At the top of a dial gauge, a thin tube guards the spindle's return spring. This part closes the tube and ends the spindle's upward stroke. The datum is the ledge inside the tube's mouth.
- Tube: aluminium, 11.5 mm outside; bored 9.7 mm for the last 2 mm above the ledge, 9.5 mm below it.
- Spring: 5.1 mm outside, 4.5 mm inside. It stands against the cap at the ledge, pushes with up to 1.9 N and must stay centred.
- Buffer: polyurethane tube, 4 mm outside, 2.5 mm bore, 6 mm long. Its free end must lie 18.7 mm below the ledge, inside the spring.
- The spindle strikes the buffer; a hand can push with 100 N.
- The closed end should be flush, and is never opened in service.
- Yearly need: 3,000.

All the features lie on one axis, so the cap is one turned piece of aluminium 6061, anodised like the tube.

The head is a 2 mm disc that fills the tube's mouth. It is 9.75 mm across, 0.05 mm tight, as the tube's 0.9 mm wall gives way easily. A 0.3 mm chamfer starts it. Even a grip of 20 MPa on the remaining 52 mm² holds about 150 N at a friction of 0.15, against the 100 N push. This is to be tested.

A 4.2 mm stud runs down inside the spring with 0.15 mm to spare on each side, which keeps the coils centred. It is 12.7 mm long: with the 6 mm buffer that makes the 18.7 mm asked for. A nipple 2.6 mm thick and 2.5 mm long enters the buffer's 2.5 mm bore and holds it by its own stretch. The stud's shoulder takes the blow.

The part in CadQuery (millimetres):

```python
"""Tube cap."""

import cadquery as cq

TRAVEL = 102
LENGTH_UP = 150
SHAKE = 0.1
HEAVY = 0.05
EDGE = 0.3
SPINDLE_TOP = 19.2
CAP_D = 9.7
CAP_L = 2
HEAD_D = 4.2
HEAD_L = 1.5
SPRING_SEAT_T = 0.8
SPRING_TOP = LENGTH_UP - CAP_L
BUFFER_BORE = 2.5
BUFFER_L = 6
BUFFER_SQUEEZE = 0.2
NIPPLE_L = 2.5
SHOULDER_L = SPRING_SEAT_T + BUFFER_L - BUFFER_SQUEEZE
UPPER_STOP = SPINDLE_TOP + SHOULDER_L + HEAD_L + TRAVEL
STUD_END = UPPER_STOP + BUFFER_L - SPRING_TOP

cap = (  # its stud centres the spring and carries a buffer
    cq.Workplane("XY")
    .circle((CAP_D + HEAVY) / 2)
    .extrude(CAP_L)
    .faces("<Z")
    .edges()
    .chamfer(EDGE)
    .faces("<Z")
    .workplane()
    .circle(HEAD_D / 2)
    .extrude(-STUD_END)
    .faces("<Z")
    .workplane()
    .circle((BUFFER_BORE + SHAKE) / 2)
    .extrude(NIPPLE_L)
)

result = cap
```
